A 24 mm cable bundle has to get from a robot's turret round the outside of its shoulder and into the swinging arm, fully enclosed. Measure from the turret's axis at deck level: x forward, y left, z up.

The bundle leaves the turret through an opening in the face y 59, from x −102 to −20 and z 8 to 63. The deck has M10 threads at (2, 92), (2, 140), (−124, 90) and (−124, 110). The arm turns 225° about an axis across the robot at x 150, z 235. Its outer face is at y 247, and its screw heads sweep as far as y 255. On the axis the arm has a 112 mm recess with a floor at y 240.5. A V-ring for a 92 mm seat, 9 mm wide as fitted, must run on that floor. A separate domed cover, hollow to y 325, closes your piece from the left on the plane y 285. Inside, a clamp with a 1.5 mm strip holds the bundle by two M5x12 screws, 60 mm apart.

Dust, splashes, the odd knock. We have a foundry; 1,200 a year.

The shape is a channel under the arm, a slanting open tray beside it and a round mouth on the axis. Bent sheet would need many welds, so I cast it in A356 in sand, with a core for the channel. The pattern draws along y, where the foot's ends would lock in the sand, so two more cores shape the channel's outside.

The tray's back is at y 257, which clears the arm's screw heads by 2 mm, and its wall is 6 mm. Its open side is milled at y 285 and has eight M5 threads in bosses for the cover, so the bundle can be laid in from the side. A cast rib in the tray carries two more threads for a cable clamp. The clamp's screws reach 10.5 mm deep, and their threads take 12 mm and a drilling of 13.6 mm. With a rib of 4 mm the metal would be only 10 mm thick, so the threads would break through the tray's back and the screws would stick out by 0.5 mm. The rib is therefore 12 mm high, which makes 18 mm of metal and leaves 3 mm beyond the drill's point. The clamp sits at y 275 and its top lies at y 310.5, 14.5 mm short of the cover's inside. It holds the middle of the bundle at y 292, and I ask the harness's designer to lead the bundle there.

On the arm's axis a boss ends at y 249.5, and a 92 mm spigot goes on from it. The V-ring sits there with its back on the boss, 9 mm from its track. The opening, 82 mm at the tray and 79 mm at the spigot's tip, gives the cables room to twist.

The foot is 14 mm thick and reaches out on both sides of the channel, so the four M10 screws stay within a key's reach. The mouth stops at y 65, 6 mm short of the turret, for a foam gasket.

The model, in build123d:

```python
"""Cable duct. x and y are the brief's; z counts from the robot's foot, so that the deck lies at z 330."""

import math
from collections import namedtuple
from functools import cache
from build123d import *

Bore = namedtuple("Bore", "way level d height cored at fit frame ring", defaults=(0, (0, 0), False, None, False))
Facing = namedtuple("Facing", "way level path width height frame under", defaults=(None, False))
Holes = namedtuple("Holes", "way level spots d depth kind sink frame fine", defaults=("plain", None, None, None))


def polar(radius, angle, centre=(0, 0)):
    return centre[0] + radius * math.cos(math.radians(angle)), centre[1] + radius * math.sin(math.radians(angle))


def circle(d, count, start=0, centre=(0, 0)):
    """Evenly spaced spots on a pitch circle."""
    return [polar(d / 2, start + 360 * k / count, centre) for k in range(count)]


def box(u0, u1, v0, v1, r=0):
    return [(u0, v0, r), (u1, v0, r), (u1, v1, r), (u0, v1, r)]


def hub(before, centre, r, after):
    """Corners that lead an outline anticlockwise from one corner round a circle to the next."""
    def touch(p, side):
        return math.degrees(math.atan2(p[1] - centre[1], p[0] - centre[0]) + side * math.acos(r / math.dist(p[:2], centre)))
    start = touch(before, 1)
    step = (touch(after, -1) - start) % 360 / 2
    return [before, *[(*polar(r / math.cos(math.radians(step / 2)), start + step * k, centre), r) for k in (0.5, 1.5)], after]


def spot(way, level, u=0, v=0):
    return Vector({"X": (level, u, v), "Y": (u, level, v), "Z": (u, v, level)}[way[-1]])


def normal(way):
    return spot(way, -1 if way[0] == "-" else 1)


def seat(way, level, u=0, v=0):
    """A place on a face, with its z pointing out of it."""
    return Plane(spot(way, level, u, v), spot(way, 0, 1), normal(way)).location


J2_AT = (150, 565)
DRAFT = 1.2
STOCK = 3
LEAD_IN = 0.5
FACE_MILL = 63
PITCH = {4: 0.7, 5: 0.8, 6: 1, 8: 1.25, 10: 1.5, 12: 1.75, 16: 2}
RAMP, RING_LEAD_IN = 30, 1  # a lead-in for a lip or an O-ring slopes so many degrees


def pitch_of(holes):
    return holes.fine or PITCH[holes.d]


CLAMP_PITCH = 60
DECK = 330
DUCT_FOOT_SPOTS = [(2, 92), (2, 140), (-124, 90), (-124, 110)]
DUCT_MOUTH = 65
DUCT_BOSS = 249.5
DUCT_BACK = 257
DUCT_FACE = 285
DUCT_FOOT, DUCT_FOOT_SEAT = 14, 12.5  # thick, and what the spot faces leave
V_RING_SEAT = 92
V_RING_WIDTH = 9
V_RING_TRACK = DUCT_BOSS - V_RING_WIDTH
DUCT_SIDE = [(-112, DECK, 22), *hub((-2, DECK, 24), J2_AT, 66, (-72, 416, 30)), (-112, 398, 22)]
DUCT_SPOTS = [polar(59, 45, J2_AT), polar(59, -35, J2_AT), polar(59, 135, J2_AT), (104, 440), (34, 372), (-70, 337), (-62, 417), (24, 510)]
DUCT_RIB = 18  # from the tray's back to the clamp's seat, so that the clamp's threads end in the metal
DUCT_CLAMP = Pos(-5, DUCT_BACK + DUCT_RIB, 412) * Rot(0, 45, 0) * Rot(-90, 0, 0)
DUCT_CUTS = [
    Facing("+Y", DUCT_FACE, DUCT_SIDE, FACE_MILL, STOCK),
    Holes("+Y", DUCT_FACE, DUCT_SPOTS, 5, 12, "tapped"),
    *[Facing("-Z", DECK, [(x, 50), (x, 175)], FACE_MILL, STOCK) for x in (-112, -61, -10)],
]
DUCT_JIG = [DUCT_SCREWS := Holes("+Z", DECK + DUCT_FOOT_SEAT, DUCT_FOOT_SPOTS, 11, DUCT_FOOT_SEAT, sink=(18, DUCT_FOOT - DUCT_FOOT_SEAT)),
    Holes("+Z", 0, circle(CLAMP_PITCH, 2), 5, 12, "tapped", frame=DUCT_CLAMP)]


def bends(corners):
    """For each corner (u, v, radius) of an outline: its point, radius, bisector, half angle and its two sides."""
    points = [Vector(*c[:2]) for c in corners]
    for k, (p, c) in enumerate(zip(points, corners)):
        a, b = (points[k - 1] - p).normalized(), (points[(k + 1) % len(points)] - p).normalized()
        yield p, c[2] if len(c) > 2 else 0, (a + b).normalized(), math.radians(a.get_angle(b)) / 2, a, b


def arcs(corners):
    """Start, middle and end of the arc at each corner."""
    return [(p + a * r / math.tan(half), p + mid * (r / math.sin(half) - r), p + b * r / math.tan(half))
        for p, r, mid, half, a, b in bends(corners)]


def inset(corners, by):
    """The outline that lies so far inside another."""
    sense = sum(p[0] * q[1] - p[1] * q[0] for p, q in zip(corners, corners[1:] + corners[:1]))
    inner = []
    for p, r, mid, half, a, b in bends(corners):
        shift = by if b.cross(a).Z * sense > 0 else -by
        q = p + mid * shift / math.sin(half)
        inner.append((q.X, q.Y, max(r - shift, 1) if r else 0))
    return inner


def outline(axis, level, corners, frame=Location()):
    """A sketch with rounded corners, square to an axis."""
    turns = [[spot(axis, level, p.X, p.Y) for p in arc] for arc in arcs(corners)]
    edges = []
    for (start, middle, end), following in zip(turns, turns[1:] + turns[:1]):
        if (end - start).length > 1e-4:
            edges.append(Edge.make_three_point_arc(start, middle, end))
        if (following[0] - end).length > 1e-4:
            edges.append(Edge.make_line(end, following[0]))
    return frame * Face(Wire(edges))


def drafted(axis, start, end, corners, draft=DRAFT, frame=Location()):
    """The two sketches of a wall that leans in from start to end."""
    return [outline(axis, start, corners, frame), outline(axis, end, inset(corners, abs(end - start) * math.tan(math.radians(draft))),
        frame)]


def prism(axis, start, end, corners, mode=Mode.ADD, frame=Location()):
    extrude(outline(axis, start, corners, frame), end - start, dir=Plane(frame * seat(axis, 0)).z_dir, mode=mode)


def spun(axis, profile, at=(0, 0), mode=Mode.ADD, frame=Location()):
    """Revolves a half section of (radius, level[, corner radius]) about an axis through at."""
    place = frame * seat(axis, 0, *at)
    revolve(outline("Y", 0, profile, place), Axis(place), mode=mode)


def boss(axis, start, end, d, at=(0, 0), draft=0, mode=Mode.ADD, frame=Location(), edge=0):
    tip = d / 2 - abs(end - start) * math.tan(math.radians(draft))
    spun(axis, [(0, start), (d / 2, start), (tip, end, edge), (0, end)], at, mode, frame)


def crowned(axis, start, end, corners, edge, draft=DRAFT):
    """A drafted block whose far edge is rounded."""
    with BuildPart() as block:
        loft(drafted(axis, start, end, corners, draft), ruled=True)
        fillet(block.faces().sort_by(Axis((0, 0, 0), normal(axis) * (end - start)))[-1].edges(), edge)
    return block.part


def mouths(holes, above=0):
    return [(holes.frame or Location()) * seat(holes.way, holes.level, *at) * Pos(0, 0, above) for at in holes.spots]


def hole_section(holes):
    r, top = holes.d / 2, holes.sink[1] + 0.5 if holes.sink else 0.5
    section = [(0, top), (holes.sink[0] / 2, top), (holes.sink[0] / 2, 0), (r, 0)] if holes.sink else [(0, top), (r, top)]
    if holes.kind != "tapped":
        return section + [(r, -holes.depth - 0.5), (0, -holes.depth - 0.5)]
    pitch = pitch_of(holes)
    core, floor = round(holes.d - pitch + 0.01, 1) / 2, -holes.depth - 2 * pitch
    return section + [(r, -holes.depth), (core, -holes.depth), (core, floor), (0, floor)]


def lead_in(size, room=math.inf):
    """Across and along the axis: the usual chamfer, or a ramp if it is larger."""
    size = LEAD_IN if size is None else size
    across = min(size, room)
    return across, across / math.tan(math.radians(RAMP if size > LEAD_IN else 45))


def machine(cuts):
    """Takes the bores, faces and holes out of the piece that is being built."""
    for cut in cuts:
        frame, rise = cut.frame or Location(), -1 if cut.way[0] == "-" else 1
        if isinstance(cut, Holes):
            drill = Solid.revolve(outline("Y", 0, hole_section(cut)), 360, Axis.Z)
            add([place * drill for place in mouths(cut)], mode=Mode.SUBTRACT)
        elif isinstance(cut, Bore):
            r, top = cut.d / 2, cut.height + 0.2
            wider, deep = lead_in(RING_LEAD_IN if cut.ring else None)
            mouth = [(r, cut.height - deep), (r + wider * (1 + 0.2 / deep), top)] if cut.fit else [(r, top)]
            spun("Z", [(0, 0), (r, 0), *mouth, (0, top)], mode=Mode.SUBTRACT, frame=frame * seat(cut.way, cut.level, *cut.at))
        else:
            swept = inset(cut.path, -cut.width / 2) if len(cut.path) > 2 else slot(*cut.path, cut.width)
            prism(cut.way[1], cut.level, cut.level + rise * (cut.height + 1), swept, Mode.SUBTRACT, frame)


def slot(start, end, width):
    """Corners of a slot with round ends about two centres."""
    heading = math.degrees(math.atan2(end[1] - start[1], end[0] - start[0]))
    return [(*polar(width / math.sqrt(2), heading + turn, at), width / 2)
        for at, turn in ((end, -45), (end, 45), (start, 135), (start, 225))]


@cache
def cable_duct_skin():
    with BuildPart() as skin:
        add(crowned("Y", DUCT_FACE + STOCK, DUCT_BACK, DUCT_SIDE, 4))
        boss("Y", DUCT_BACK + 5, DUCT_BOSS, 127, J2_AT, DRAFT)
        boss("Y", DUCT_BOSS, V_RING_TRACK + 2, V_RING_SEAT, J2_AT, DRAFT)
        prism("Y", DUCT_MOUTH, DUCT_BACK + 8, box(-110, -12, DECK + 1, 399, 8))
        prism("Z", DECK - STOCK, DECK + DUCT_FOOT, [(-136, DUCT_MOUTH, 4), (14, DUCT_MOUTH, 4), (14, 154, 12), (-106, 154, 12), (-136, 120, 12)])
    return skin.part


@cache
def cable_duct_room():
    with BuildPart() as room:
        add(crowned("Y", DUCT_FACE + STOCK + 1, DUCT_BACK + 6, inset(DUCT_SIDE, 6), 3))
        for at in DUCT_SPOTS:
            boss("Y", DUCT_BACK, DUCT_FACE + 10, 15, at, mode=Mode.SUBTRACT)
        prism("Z", -DUCT_RIB, 0, box(-38, 38, -9, 9, 4), Mode.SUBTRACT, DUCT_CLAMP)
        prism("Y", DUCT_MOUTH - 25, DUCT_BACK + 12, box(-102, -20, DECK + 16, 392, 8))
        boss("Y", DUCT_BACK + 10, DUCT_BACK - 30, 82, J2_AT, 3)
    return room.part


skin = cable_duct_skin()
room = cable_duct_room()
cuts = DUCT_CUTS + DUCT_JIG

with BuildPart() as piece:
    add(skin)
    add(room, mode=Mode.SUBTRACT)
    machine(cuts)

result = piece.part
```
